- One small gear serves three places in a battery toy: on the motor's shaft at 8,500 rpm, and on both ends of a second shaft at 2,500 rpm.
- Shafts are steel, 2.0 mm over the knurls that grip the gear. The datum is the shaft's end.
- In two places it drives a 34-tooth wheel at a 3.4:1 reduction: module 0.5, pressure angle 20 degrees, centres 11.0 mm apart, wheel profile shifted in by 0.25 module.
- In the third it drives a crown gear, whose tooth tips lie 2.2 mm from the shaft's axis and its tooth roots 3.25 mm.
- Over the three places, the mating teeth lie between 0.3 mm beyond the shaft's end and 4.1 mm back from it.
- A rib stands 4.85 mm back from the end.
- Torque is up to 3 mN m. It must not creep along the shaft or slip on it.
- It runs greased, indoors.
- 600,000 a year.

The 3.4:1 ratio against 34 teeth gives 10 teeth, few enough to be undercut. Shifting the profile out by 0.25 module thickens their roots and keeps the 11 mm centres. The tips then reach a radius of 3.05 mm, 0.2 mm short of the crown gear's roots.

Acetal is quiet and slippery at 8,500 rpm, and 3 mN m puts only 3 / 2.5 = 1.2 N on a tooth. With 600,000 a year, it is moulded.

The gear is 5.5 mm long, with a blind bore under a 0.8 mm floor. A worker presses it on until the floor meets the shaft, which sets its place without a gauge. It then covers every mating tooth and stops 0.15 mm short of the rib. The bore is 1.94 mm, an interference of 0.06 mm, and about 1 mm of plastic remains between shaft and tooth root.

CAD program (CadQuery, mm):

```python
"""Pinion. Its bore opens at z = 0; the shaft's end, the brief's datum, comes to z = 4.7."""

from math import acos, cos, degrees, pi, radians, sin, tan
import cadquery as cq

MODULE, SHIFT, BACKLASH, PRESSURE = 0.5, 0.25, 0.14, 20
PINION = 10
SHAFT = 2
GRIP = 0.06
GRIP_BORE = SHAFT - GRIP
PINION_L = 5.5
PINION_FLOOR = 0.8


def polar(r, angle):
    return r * cos(radians(angle)), r * sin(radians(angle))


def gear_outline(teeth):
    """Involute teeth, one of them on the x axis. Pinions are shifted out."""
    pitch = MODULE * teeth / 2
    base, root, tip = pitch * cos(radians(PRESSURE)), pitch + MODULE * (SHIFT - 1.25), pitch + MODULE * (SHIFT + 0.85)

    def involute(r):
        a = acos(min(base / r, 1))
        return degrees(tan(a) - a)

    def half(r):
        thickness = MODULE * (pi / 2 + 2 * SHIFT * tan(radians(PRESSURE))) - BACKLASH / 2
        return degrees(thickness / (2 * pitch)) + involute(pitch) - involute(r)

    def at(r, way, k):
        return polar(r, k * 360 / teeth + way * half(r))

    middle = 0.55 * base + 0.45 * tip
    outline = cq.Workplane("XY").moveTo(*at(root, -1, 0))
    for k in range(teeth):
        if k:
            outline = outline.lineTo(*at(root, -1, k))
        outline = (
            outline.lineTo(*at(base, -1, k))
            .threePointArc(at(middle, -1, k), at(tip, -1, k))
            .lineTo(*at(tip, 1, k))
            .threePointArc(at(middle, 1, k), at(base, 1, k))
            .lineTo(*at(root, 1, k))
        )
    return outline.close()


def bore(d, depth):
    """A hole with a lead-in at z = 0."""
    section = [(0, 0), (d / 2 + 0.3, 0), (d / 2, 0.3), (d / 2, depth), (0, depth)]
    return cq.Workplane("XZ").polyline(section).close().revolve(360, (0, 0), (0, 1))


pinion = gear_outline(PINION).extrude(PINION_L)
pinion = pinion.cut(bore(GRIP_BORE, PINION_L - PINION_FLOOR))

result = pinion
```
